- Forked head between a robot's last two joints. Datum: where their axes cross; y along the tilting axis, x along the flange axis.
- Tilt reducer: 112 mm pilot, face at y −63, twelve M6 on 127 mm.
- Opposite: a 50 × 72 × 12 bearing at y 100 to 112, with a 62 mm seal inside it.
- Flange reducer: 90 mm pilot, face at x 118, twelve M5 on 108 mm.
- A gear shaft parallel to y at x 76.5, in two 40 mm bearings between y 32 and 78. Its spur gear runs under a cover on the face at y 112. Mitre gears, 35 mm across, join it to the flange reducer on the flange axis.
- The wrist housing swings ±125° inside the fork, between y −46 and 88: radius 51 mm near the middle, 63 mm from y −46 to −31. Its neck leads away opposite the flange, 72 mm high at 45 mm from the tilting axis and 82 mm at 75 mm.
- Holding load 245 N m, peak 700; 70 °C; grease inside, flour outside.
- 300 a year.

Every gram here costs payload, and the shape joins three machined faces round a hollow. I sand-cast it in A356.

Two cheeks share the load. Across about 166 mm between reducer and bearing, 245 N m becomes 1.5 kN, which is light for a bearing of this size.

The cheeks stand upright across the mould's parting and taper 1.1° both ways, so only the far cheek's bore needs a core. A 50 mm tube round the gear shaft, a shelf and a web tie them together and leave the fork hollow. The tube comes within 51.5 mm of the tilting axis, little more than the housing's sweep, so castings must be gauged there. At ±125° the housing's neck passes the tube by only about 1.5 mm, so that gap is gauged too.

The 72 mm seat and the shaft's 40 mm bore are machined from the same side, which keeps their 76.5 mm spacing true for the gears. The 72 mm seat is bored to 71.95 mm at most, 0.05 mm tight. From 20 to 70 °C it outgrows the steel ring by 72 × 50 × 9.5 × 10⁻⁶ = 0.034 mm, which leaves 0.016 mm. A ring at its lower limit, 0.013 mm under size, still sits 0.003 mm tight. A seat only 0.025 mm tight would leave the warm bearing 0.009 mm loose, and it could creep. I order the bearing with C4 play, because the tight seat squeezes it.

The model, in build123d:

```python
"""Wrist head."""

import math
from functools import cache
from typing import NamedTuple
from build123d import *

X, Y, Z = Vector(1, 0, 0), Vector(0, 1, 0), Vector(0, 0, 1)
LEAD_IN, SEAL_LEAD_IN = 0.5, 0.9


class Flat(NamedTuple):
    """A milled face that looks along way. A sunk one lies between walls and has an opening in its middle."""
    way: Vector
    at: tuple
    size: tuple
    over: float = 5
    turn: float = 0
    sunk: bool = False


class Seat(NamedTuple):
    """A round recess with its floor at 'at'. opening: the hole that is there before; spigot: what stays in its middle, round or squared."""
    way: Vector
    at: tuple
    d: float
    depth: float
    opening: float = 0
    fit: bool = False
    spigot: float = 0
    lead_in: float = LEAD_IN
    squared: bool = False


class Groove(NamedTuple):
    """A ring groove between two diameters, with its floor at 'at': in a face, or undercut in the wall of a bore."""
    way: Vector
    at: tuple
    inner: float
    outer: float
    depth: float
    undercut: bool = False


class Holes(NamedTuple):
    """Holes that start at points: drilled, tapped, reamed, reamed to the bottom for a gauge, or sunk with a flat bottom."""
    way: Vector
    points: list
    kind: str
    d: float
    depth: float


class Round(NamedTuple):
    """A turned shape along z from start: (diameter, to) for each step, outside and inside."""
    start: float
    outside: list
    inside: list = []
    edge: float = 0.5


class Gear(NamedTuple):
    blank: Round
    module: float
    teeth: int
    face: tuple
    keyed: bool = True


def spots(way, level, pairs):
    """Points on a plane square to an axis; pairs are the other two coordinates, in the order x, y, z."""
    return [Vector((level, u, v) if way.X else (u, level, v) if way.Y else (u, v, level)) for u, v, *_ in pairs]


def polar(radius, angle, centre=(0, 0)):
    return centre[0] + radius * math.cos(math.radians(angle)), centre[1] + radius * math.sin(math.radians(angle))


def circle(diameter, count, centre=(0, 0), first=None):
    """Evenly spaced places that straddle the u axis, unless the first angle is given."""
    return [polar(diameter / 2, (180 / count if first is None else first) + k * 360 / count, centre) for k in range(count)]


def grid(us, vs):
    return [(u, v) for u in us for v in vs]


def oblong(u0, u1, v0, v1, r=0):
    return [(u0, v0, r), (u1, v0, r), (u1, v1, r), (u0, v1, r)]


def square(side, r=0, centre=(0, 0), turn=0):
    return [(*corner, r) for corner in circle(side * math.sqrt(2), 4, centre, 45 + turn)]


def flipped(corners):
    return [(u, -v, *r) for u, v, *r in reversed(corners)]


def both_sides(half):
    return half + flipped(half)


def holes(way, level, pairs, kind, d, depth):
    return Holes(way, spots(way, level, pairs), kind, d, depth)


def port(way, at, wall):
    """A grease port, M6, through a wall."""
    return [Holes(way, [Vector(at)], "tap", 6, 10)] + [Holes(way, [Vector(at)], "drill", 5, wall + 1)] * (wall > 10)


def zero_hole(axis, level, radius, angle, centre=(0, 0)):
    """One of a joint's two reamed holes, which lie side by side and take a two-pin gauge when it stands at zero."""
    (way,), (mouth,) = spots(axis, 0, [polar(1, angle)]), spots(axis, level, [polar(radius + 2, angle, centre)])
    return Holes(way, [mouth], "gauge", ZERO_PIN, ZERO_PIN + 2)


def clip_seat(way, at, bore):
    return Groove(way, at, bore - 1, *CIRCLIPS[bore][:2], True)


def on_plane(plane, pairs, height=0):
    return [plane.from_local_coords((u, v, height)) for u, v, *_ in pairs]


PITCH = {4: 0.7, 5: 0.8, 6: 1, 8: 1.25, 10: 1.5, 12: 1.75, 14: 2, 16: 2, 20: 2.5, 36: 1.5, 40: 1.5}
ZERO_PIN = 5
STOCK = 3  # machining stock on castings
DRAFT = 1.5
FACE_MILL, DRILL_POINT, JIG_POINT = 63, 140, 118
PLAY = 0.1  # the upright walls are trimmed by half of this all round at the parting
SEAT_PLAY = 0.02
PRESS = 0.02
SLIP = 0.02
K5 = 0.01
WARM_PRESS = 0.05  # how tight the 72 mm bearing sits at 20 °C, to stay tight in warm aluminium
H7 = 0.01  # the play of an outer ring that slides in with its shaft, so that no force goes through the balls; ISO 286
CIRCLIPS = {40: (42.5, 1.85, 1.75, 3.9), 62: (65, 2.15, 2, 5.5)}  # DIN 472 by bore: the groove's diameter and width, the clip's thickness and breadth
J2_AHEAD = 150
J2_HIGH = 565
LOWER_ARM = 870
J2_AT = (J2_AHEAD, J2_HIGH)
J1_MOTOR_ANGLE = 257
CASE_HOLES = {"J1": [polar(194, a) for a in range(0, 360, 15) if abs(a - J1_MOTOR_ANGLE) > 25], "J2": circle(296, 16), "J3": [p for p in circle(264, 16, first=0) if abs(p[1]) > 1], "J4": circle(145, 12, first=0), "J5": circle(127, 12), "J6": circle(108, 12)}
SEALS = {"J1": (80, 100, 10), "J3": (56, 72, 8), "J4": (30, 42, 7), "J5": (50, 62, 7), "Tube": (30, 62, 7)}  # DIN 3760
GEARS = {
    "J1 centre gear": Gear(Round(283, [(290, 303), (96, 306), (90 + K5, 319)], [(130, 286), (83, 319)]), 2.5, 114, (283, 303), False),
    "J1 pinion": Gear(Round(8, [(56, 35), (100, 57)], [(35 + SLIP, 45), (46, 57)]), 2.5, 38, (35, 57)),
    "J3 centre gear": Gear(Round(82, [(150, 102), (70, 106), (65 + K5, 116)], [(100, 85), (58, 116)]), 2, 73, (82, 102), False),
    "J3 pinion": Gear(Round(8, [(40, 29), (54, 51)], [(24 + SLIP, 43), (32, 51)]), 2, 25, (29, 51)),
    "J4 wheel": Gear(Round(234, [(102, 246)], [(42 - 2 * PRESS, 246)]), 1.5, 66, (234, 246)),
    "J5 wheel": Gear(Round(205, [(102, 217), (38, 222), (35 + K5, 232.5)], [(25, 232.5)]), 1.5, 66, (205, 217)),
    "J6 wheel": Gear(Round(176, [(25 + K5, 188), (30, 190), (90, 202)], [(12, 202)]), 1.5, 58, (190, 202)),
    "J4 pinion": Gear(Round(8, [(26, 68), (36, 82)], [(14 + SLIP, 33), (20, 82)]), 1.5, 22, (68, 82)),
    "J5 pinion": Gear(Round(8, [(26, 39), (36, 53)], [(14 + SLIP, 33), (20, 53)]), 1.5, 22, (39, 53)),
    "J6 pinion": Gear(Round(8, [(26, 24), (48, 38)], [(14 + SLIP, 33), (20, 38)]), 1.5, 30, (24, 38)),
    "Wrist spur gear": Gear(Round(100, [(26, 114), (79.5, 126)], [(14, 126)]), 1.5, 51, (114, 126)),
}


def centres(wheel, pinion):
    return GEARS[wheel].module * (GEARS[wheel].teeth + GEARS[pinion].teeth) / 2


CROSS_AT = centres("Wrist spur gear", "Wrist spur gear")
CROSS_BEARINGS, CROSS_CLIP, SIDE_BEARING, SIDE_SEAL, MITRE_WAY = (32, 66), 78, 100, 92.5, 37
J2_BOSS = 326
DOG_EAR = both_sides([(168, -24), (215, -38, 40), (283, -38, 14)])
ARM_PARTING = 175
ARM_FOOT = [(0, 72), (140, 72, 4), (143, ARM_PARTING), (142, 204, 6), (0, 204)]
HEAD_LUG = (110, 147, 220, 8)
J3_FACE = 68
ELBOW_BARREL = [(0, -100), (90, -100), (90, 22, 14), (147, 40, 5), (147, J3_FACE + STOCK), (0, J3_FACE + STOCK)]
CHEEK_IN = -49
CHEEK_OUT = -63
SIDE_IN = 95
SIDE_FACE = 112
J6_FACE = 118
FAR_CHEEK = both_sides([(-71, -102, 70), (115, -33, 4)])
SIDE_HALF = 54
SIDE_PLAN = both_sides([(-56, -14, 4), (-33, -SIDE_HALF, 4), (CROSS_AT + 27, -SIDE_HALF, 4), (CROSS_AT + 56, -10, 4)])
WEB_SIDE = [(95, -44, 4), (116, -47, 3)]
BRIDGE, BRIDGE_WEB, HEAD_FLANGE_BACK = 50, [(94, 0), *WEB_SIDE, (117, 0), *flipped(WEB_SIDE)], 106
HEAD_FLANGE = both_sides([(-62, -30, 6), (-31, -61, 12), (32, -61, 40), (SIDE_IN + 6, -31, 3)])
WRIST_COVER_SCREWS = grid((-28, CROSS_AT / 2 - 3, CROSS_AT + 22), (-47, 47)) + [(-49, 0), (CROSS_AT + 49, 0)]
SEAL_BOSS, SEAL_BOSS_END, WALL_DRAFT, HEAD_CORE = square(80, 39), 89.5, 1.1, 106
BRIDGE_SKIN = [(0, -26), (8, -25, 4), (BRIDGE / 2, 0, 20), (BRIDGE / 2, SIDE_IN + 1, 5), (32, SIDE_IN + 1), (32, SIDE_IN + 5), (0, SIDE_IN + 5)]
SHELF, SHELF_HALF = [(CROSS_AT - 8, 2, 20), (CROSS_AT + 8, -30, 12), (CROSS_AT + 2, CHEEK_IN - 9, 5), (100, CHEEK_IN - 9, 5), (100, SIDE_IN + 6, 5), (CROSS_AT - 8, SIDE_IN + 6, 5)], 26
WRIST_HEAD_CUTS = [
    Flat(X, (J6_FACE, 0, 0), (170, 260)), Seat(X, (112, 0, 0), 90, 6, 0, True), holes(X, 112, [(0, 0)], "sink", MITRE_WAY, 32), holes(X, J6_FACE, CASE_HOLES["J6"], "tap", 5, 14),
    Flat(-Y, (20, CHEEK_OUT, 0), (260, 190)), Seat(-Y, (0, CHEEK_IN + 1, 0), 112 + SEAT_PLAY / 2, 15, 104, True), holes(-Y, CHEEK_OUT, CASE_HOLES["J5"], "tap", 6, 16),
    Flat(Y, (CROSS_AT / 2, SIDE_FACE, 0), (330, 160)), Seat(Y, (0, SIDE_BEARING, 0), 72 - WARM_PRESS, SIDE_FACE - SIDE_BEARING, 0, True),
    Seat(Y, (0, SIDE_SEAL, 0), SEALS["J5"][1], SIDE_BEARING - SIDE_SEAL, 0, True, lead_in=SEAL_LEAD_IN), Seat(Y, (0, SIDE_SEAL - 4, 0), 55, 4),
    holes(Y, SIDE_FACE, [(CROSS_AT, 0)], "sink", MITRE_WAY, SIDE_FACE - 4), Seat(Y, (CROSS_AT, CROSS_BEARINGS[0], 0), 40 + H7, SIDE_FACE - CROSS_BEARINGS[0], MITRE_WAY, True), holes(Y, SIDE_FACE, WRIST_COVER_SCREWS, "tap", 5, 12),
    clip_seat(Y, (CROSS_AT, CROSS_CLIP, 0), 40),
]
WRIST_HEAD_PORTS = [cut for way in spots(Y, 0, [polar(1, 222)]) for y in (24, 86) for cut in port(way, Vector(CROSS_AT, y) + way * (BRIDGE / 2), 8)]
ZERO_HOLES = {  # a pair for each axis
    "Base": [zero_hole(Z, 122, 222, 180)], "Turret": [zero_hole(Z, 326, DOG_EAR[2][0], 0), zero_hole(Y, 10, J2_BOSS / 2, 0, J2_AT)],
    "Lower arm": [zero_hole(Y, 85, ARM_FOOT[1][0] + 1, 0), zero_hole(Y, 150, HEAD_LUG[1] + 2, HEAD_LUG[2], (0, LOWER_ARM))], "Elbow housing": [zero_hole(Y, 56, ELBOW_BARREL[3][0], HEAD_LUG[2])],
    "Gear case": [zero_hole(X, 263, 81, 195)], "Forearm collar": [zero_hole(Z, 335, 80, 195)],
    "Wrist housing": [zero_hole(Y, 72, 37, 270)], "Wrist head": [zero_hole(Y, 104, SIDE_HALF, 270, (10, 0)), zero_hole(X, 112, 61, 270)], "Tool flange": [zero_hole(Z, 164, 62.5, 270)],
}


def frame(way, at=(0, 0, 0), turn=0):
    """A place whose z points along way."""
    return Plane(Vector(at), Y if abs(way.X) > 1e-9 else X, way).location * Rot(0, 0, turn)


def outline(points, corners):
    """The face through points; a third number in a corner is its radius."""
    stops = []
    for k, (here, corner) in enumerate(zip(points, corners)):
        back, on = (points[k - 1] - here).normalized(), (points[(k + 1) % len(points)] - here).normalized()
        radius, half = corner[2] if len(corner) > 2 else 0, math.radians(back.get_angle(on)) / 2
        reach = radius / math.tan(half)
        stops.append((here + back * reach, here + (back + on).normalized() * (radius / math.sin(half) - radius), here + on * reach) if radius else (here,))
    edges = []
    for stop, following in zip(stops, stops[1:] + stops[:1]):
        edges += [Edge.make_three_point_arc(*stop)] if len(stop) > 1 else []
        edges.append(Edge.make_line(stop[-1], following[0]))
    return Face(Wire(edges))


def sketch(way, level, corners):
    return outline(on_plane(way, corners, level) if isinstance(way, Plane) else spots(way, level, corners), corners)


def turns(corners):
    """For each corner: its place, the ways in and out, the inward side, and whether it is convex."""
    points = spots(Z, 0, corners)
    side = math.copysign(1, sum(a.cross(b).Z for a, b in zip(points, points[1:] + points[:1])))
    for k, here in enumerate(points):
        into, out = (here - points[k - 1]).normalized(), (points[(k + 1) % len(points)] - here).normalized()
        yield here, into, out, side, into.cross(out).Z * side > 0


def inset(corners, by):
    moved = []
    for (here, into, out, side, convex), (_, _, *radius) in zip(turns(corners), corners):
        at = here + Z.cross(into + out) * (side * by / (1 + into.dot(out)))
        moved.append((at.X, at.Y, max(radius[0] - (by if convex else -by), 2) if radius and radius[0] else 0))
    return moved


def block(way, corners, start, end, draft=0, edge=0, mode=Mode.ADD):
    """Extrudes an outline; edge rounds its far end."""
    along = (way.z_dir if isinstance(way, Plane) else way) * math.copysign(1, end - start)
    face = sketch(way, start, corners)
    face = face if face.normal_at().dot(along) > 0 else sketch(way, start, corners[::-1])
    solid = (loft([face, sketch(way, end, inset(corners, abs(end - start) * math.tan(math.radians(draft))))], ruled=True, mode=Mode.PRIVATE) if draft < 0
             else extrude(face, abs(end - start), along, taper=draft, mode=Mode.PRIVATE)).solid()
    add(solid.fillet(edge, solid.faces().sort_by(Axis((0, 0, 0), along))[-1].edges()) if edge else solid, mode=mode)


def spun(way, section, centre=(0, 0), mode=Mode.ADD):
    """Revolves a half section about an axis along way."""
    face = outline(spots(Y, 0, section), section)
    add(frame(way, spots(way, 0, [centre])[0], 7) * revolve(face, Axis.Z, mode=Mode.PRIVATE), mode=mode)


def boss(way, centres, d, start, end, draft=0, mode=Mode.ADD):
    """Round bosses with the diameter d at their end."""
    root = d / 2 + abs(end - start) * math.tan(math.radians(draft))
    shape = Solid.make_cone(root, d / 2, abs(end - start)) if draft else Solid.make_cylinder(root, abs(end - start))
    add([frame(way * math.copysign(1, end - start), at) * shape for at in spots(way, start, centres)], mode=mode)


def tap_drill(d):
    return round(d - PITCH[d] + 0.01, 1)


def drilled(cut):
    """Diameter and full depth of the drill that opens a hole."""
    return {"tap": lambda: (tap_drill(cut.d), cut.depth + 2 * PITCH[cut.d]), "ream": lambda: (cut.d - 0.2, cut.depth + 1), "gauge": lambda: (cut.d - 0.2, cut.depth)}.get(cut.kind, lambda: (cut.d, cut.depth))()


def cutters(cut):
    """The room that a cut takes."""
    if isinstance(cut, Flat):
        u, v = cut.size[0] / 2, cut.size[1] / 2
        return [frame(cut.way, cut.at, cut.turn) * Solid.extrude(sketch(Z, 0, oblong(-u, u, -v, v, FACE_MILL / 2)), Z * cut.over)]
    if isinstance(cut, Groove):
        return [frame(cut.way, cut.at, 11) * Solid.revolve(sketch(Y, 0, oblong(cut.inner / 2, cut.outer / 2, 0, cut.depth)), 360, Axis.Z)]
    r = cut.d / 2
    if isinstance(cut, Seat) and cut.squared:
        return [frame(cut.way, cut.at, turn) * Solid.extrude(sketch(Z, 0, oblong(cut.spigot / 2, r, -cut.spigot / 2 + 1, cut.spigot / 2 - 1)), Z * cut.depth) for turn in range(45, 360, 90)]
    if isinstance(cut, Seat):
        lead, inner = cut.lead_in * cut.fit, cut.spigot / 2
        section = ([(inner, 0), (r, 0), (r, cut.depth), (inner - lead, cut.depth), (inner, cut.depth - lead)] if inner
                   else [(0, 0), (r, 0), (r, cut.depth - lead), (r + lead, cut.depth), (0, cut.depth)])
        points = [cut.at]
    else:
        d, depth = drilled(cut)
        tip = 0 if cut.kind == "sink" else d / 2 / math.tan(math.radians((JIG_POINT if cut.kind == "gauge" else DRILL_POINT) / 2))
        section, points = [(0, 0), (r, 0), (r, -cut.depth), (d / 2, -cut.depth), (d / 2, -depth), (0, -depth - tip)], cut.points
    shape = Solid.revolve(sketch(Y, 0, list(dict.fromkeys(section))), 360, Axis.Z)
    return [frame(cut.way, at, 11) * shape for at in points]


def machine(cuts):
    for cut in cuts:
        add(cutters(cut), mode=Mode.SUBTRACT)


def upright_wall(way, corners, start, end, edge=0):
    """A wall that stands across the parting at z = 0, and tapers from it both ways."""
    with BuildPart() as wall:
        block(way, corners, start, end, edge=edge)
        box = wall.part.bounding_box()
        extrude(sketch(Z, 0, inset(oblong(box.min.X, box.max.X, box.min.Y, box.max.Y), PLAY / 2)), box.max.Z + 1, both=True, taper=WALL_DRAFT, mode=Mode.INTERSECT)
    return wall.part


@cache
def wrist_head_skin():
    with BuildPart() as skin:
        add(upright_wall(Y, FAR_CHEEK, CHEEK_OUT - STOCK - PLAY, CHEEK_IN))
        add(upright_wall(Y, SIDE_PLAN, SIDE_FACE + STOCK, SIDE_IN, 2))
        add(upright_wall(Y, SEAL_BOSS, SIDE_IN + 4, SEAL_BOSS_END))
        spun(Y, BRIDGE_SKIN, (CROSS_AT, 0))
        block(Y, BRIDGE_WEB, CHEEK_IN - 4, SIDE_IN + 6)
        for side in (1, -1):
            block(Z, SHELF, 0, side * SHELF_HALF, DRAFT, 3)
        add(upright_wall(X, HEAD_FLANGE, J6_FACE + STOCK, HEAD_FLANGE_BACK, 3))
    return skin.part


@cache
def wrist_head_room():
    with BuildPart() as room:
        boss(Y, [(0, 0)], HEAD_CORE, CHEEK_OUT - 12, CHEEK_IN + 0.5)
    return room.part


skin = wrist_head_skin()
room = wrist_head_room()
cuts = WRIST_HEAD_CUTS + WRIST_HEAD_PORTS + ZERO_HOLES["Wrist head"]

with BuildPart() as piece:
    add(skin)
    add(room, mode=Mode.SUBTRACT)
    machine(cuts)

result = piece.part
```
